In a flooded electric thruster, this part ties the rotor to its bearings and passes on the propeller's thrust, up to 250 N ahead or astern. It carries no torque, since the motor drives the propeller through the rotor itself. Distances run aft from the front face of a ball bearing with an 8 mm bore and 7 mm width. A plastic bush lies from 52 to 65.5 mm, and its bore is 9.9 mm once pressed in and wet. The rotor's hub, of stainless steel 316, 18 mm across at its narrowest and also with an 8 mm bore, lies from 67.5 to 79.5 mm and must not work loose. There are 20 mm free ahead of the bearing and 12 mm behind the hub. It turns at 3,600 rpm in fresh or salt water; 50 a year.

Thrust goes both ways, so bearing and hub are each drawn against a shoulder by a nut. The middle is 9.8 mm across, which leaves 0.1 mm of running play in the wet bush and makes the shoulders for the two 8 mm seats. The front seat is ground to 7.98 to 7.99 mm: a bearing's bore may be 0.008 mm under its nominal size, and then it doesn't slide onto a full 8.00 mm. The aft seat is ground to 0.003 to 0.009 mm over the hub's bore as measured, and is drawn at 8.006 mm for a bore of 8.000 mm. At most that makes a pressure of 193,000 x 0.009 / (2 x 8) x (1 - 8² / 18²) = 87 MPa where the hub is narrowest. That pulls the hub's bore with 87 x (18² + 8²) / (18² - 8²) = 130 MPa round the hoop, and both together stress it to √(130² + 130 x 87 + 87²) = 189 MPa. Its steel yields at about 205 MPa, so the hub bears this without yielding; a press of 0.03 mm would make 189 x 0.03 / 0.009 = 630 MPa. Warmed by 100 °C, the hub grows by 0.013 mm and slips on.

Each end has an M6 thread that stands 10 mm past the face it clamps. A 1.6 mm washer and a lock nut fit on that. The thread ends in a 4.6 mm relief, the weakest section, where 250 N makes 250 / 16.6 = 15 MPa before the nut's own preload.

Stainless steel 316 suits salt water. The shaft is turned, then ground at both seats and where it runs in the bush. A wheel can't grind a square corner at a shoulder, and what it leaves there would hold bearing or hub off. So before grinding, a groove 1 mm wide, and 0.2 mm deeper than the ground seat, is turned into each seat, against its shoulder.

The part in CadQuery (millimetres):

```python
"""Shaft. z runs aft; the bearing's front face, from which the brief measures, lies at z = 14."""

import math
import cadquery as cq

WEB_BACK = 14
BEARING_WIDTH = 7
TUBE_Z = (WEB_BACK, 23, 28, 78)  # only the first counts here: the bearing's front face
SHAFT_D, SHAFT_SEAT_D, SHAFT_THREAD, SHAFT_NECK, SHAFT_RELIEF = 10, 8, 6, 4.6, 2
SHAFT_Z = (4, WEB_BACK + BEARING_WIDTH, 81.5, 103.5)  # front, the bearing's shoulder, the rotor hub's shoulder, back
SHAFT_PLAY = 0.2  # the bush closes in by half of it when it is pressed home and wet
SHAFT_SLIDE = 0.015  # the bearing's seat is ground 0.01 to 0.02 under the bearing's nominal bore
SHAFT_PRESS = 0.006  # the hub's seat is ground 0.003 to 0.009 over the hub's bore as measured
SHAFT_GROOVE = (1, 0.2)  # width and depth; turned into each seat at its shoulder, where the grinding wheel runs out
BELL_HUB_BACK = 93.5


def turned(*points):
    """A body of revolution about z, from (radius, z) corners."""
    return cq.Workplane("XZ").polyline(points).close().revolve(360, (0, 0), (0, 1))


def shaft_end(tip, face, shoulder, seat):
    """Radius and z from a tip over its thread, relief, seat and groove to the shoulder; the washer, which bears on face, is centred on the thread."""
    way, r = math.copysign(1, shoulder - tip), SHAFT_THREAD / 2
    start = face + way * (SHAFT_RELIEF - 0.5)
    relief = start - way * SHAFT_RELIEF
    groove, root = shoulder - way * SHAFT_GROOVE[0], seat / 2 - SHAFT_GROOVE[1]
    return [(r - 0.6, tip), (r, tip + way * 0.6), (r, relief), (SHAFT_NECK / 2, relief), (SHAFT_NECK / 2, start), (seat / 2 - 0.4, start), (seat / 2, start + way * 0.4),
            (seat / 2, groove), (root, groove), (root, shoulder), ((SHAFT_D - SHAFT_PLAY) / 2, shoulder)]


def shaft_ends():
    front, bearing, bell, back = SHAFT_Z
    return shaft_end(front, TUBE_Z[0], bearing, SHAFT_SEAT_D - SHAFT_SLIDE), shaft_end(back, BELL_HUB_BACK, bell, SHAFT_SEAT_D + SHAFT_PRESS)


fore, aft = shaft_ends()
shaft = turned((0, SHAFT_Z[0]), *fore, *aft[::-1], (0, SHAFT_Z[-1]))

result = shaft
```
